Design the stiff backing for the soft pad just below the four fingers of a robot hand. Take x across the hand, y from the palm face inward, z toward the fingertips.

A flat 1 mm rubber skin is bonded to its front at y 1. The frame offers a flat underside at z 76, from x 0.5 to 52 and y 12 to 26, with M3 threads at x 5 and 44, y 17. On the other side, a servo case that moves with the pad has its flat face at y 4, from x -49.5 to -15.5, up to z 80.

The knuckle axles are at x -43.5, -14.5, 14.5 and 43.5, z 104, 111.5, 113.5 and 106. A fully bent finger's pad comes down to just under 24 mm below its axle. The palm folds at z 69, so stay above that line. A hard grip pushes with 45 N. We make 100 hands a year.

The pad needs a flat plate that follows the fingers as closely as they allow, with one fixing behind it. I print it in PLA at 60% infill, face down, so that the bonding face comes flat off the bed.

The plate is 3 mm thick, from y 1 to y 4, so its back lies on the servo case. That case takes the push on one half. Its top edge steps with the fingers and stays 24 mm below each axle.

The other half stands on a tongue, 51.5 mm wide and 3 mm thick, that runs in under the frame and takes two M3 screws from below. A push of 45 N at the highest edge acts 15 mm above the tongue's middle. That gives 45 x 15/(51.5 x 3²/6) = 9 MPa, which PLA bears easily.

CAD program (CadQuery, mm):

```python
"""Finger pad core."""

import cadquery as cq

PITCH = 29
# x, z
FINGERS = {"little": (-1.5 * PITCH, 104), "ring": (-PITCH / 2, 111.5), "middle": (PITCH / 2, 113.5), "index": (1.5 * PITCH, 106)}
PALM_W = 112
SEAM = 0.3
CREASE_Z = 69
PAD_SKIN = 1
CORE_Y = (PAD_SKIN, PAD_SKIN + 3)
TONGUE_T = 3
TONGUE_Y = 17
FLEXED_ROOM = 24
SILL_X, SILL_Y, SILL_Z, SILL_SCREWS = (0.5, 52), (12, 26), (76, 82.5), (5, 44)

steps = [(max(-PALM_W / 2 + 1, min(PALM_W / 2 - 1, x + s * PITCH / 2)), z - FLEXED_ROOM) for x, z in FINGERS.values() for s in (-1, 1)]

core = (
    cq.Workplane("XZ", origin=(0, CORE_Y[0], 0))
    .polyline([(steps[0][0], CREASE_Z + SEAM), *steps, (steps[-1][0], CREASE_Z + SEAM)])
    .close()
    .extrude(-(CORE_Y[1] - CORE_Y[0]))
)

tongue = (
    cq.Workplane("XY", origin=(SILL_X[0], CORE_Y[1], SILL_Z[0] - TONGUE_T))
    .box(SILL_X[1] - SILL_X[0], SILL_Y[1] - 3 - CORE_Y[1], TONGUE_T, centered=False)
    .faces(">Z")
    .workplane(origin=(0, TONGUE_Y, SILL_Z[0]))
    .pushPoints([(x, 0) for x in SILL_SCREWS])
    .hole(3.3)
)

result = core.union(tongue)
```
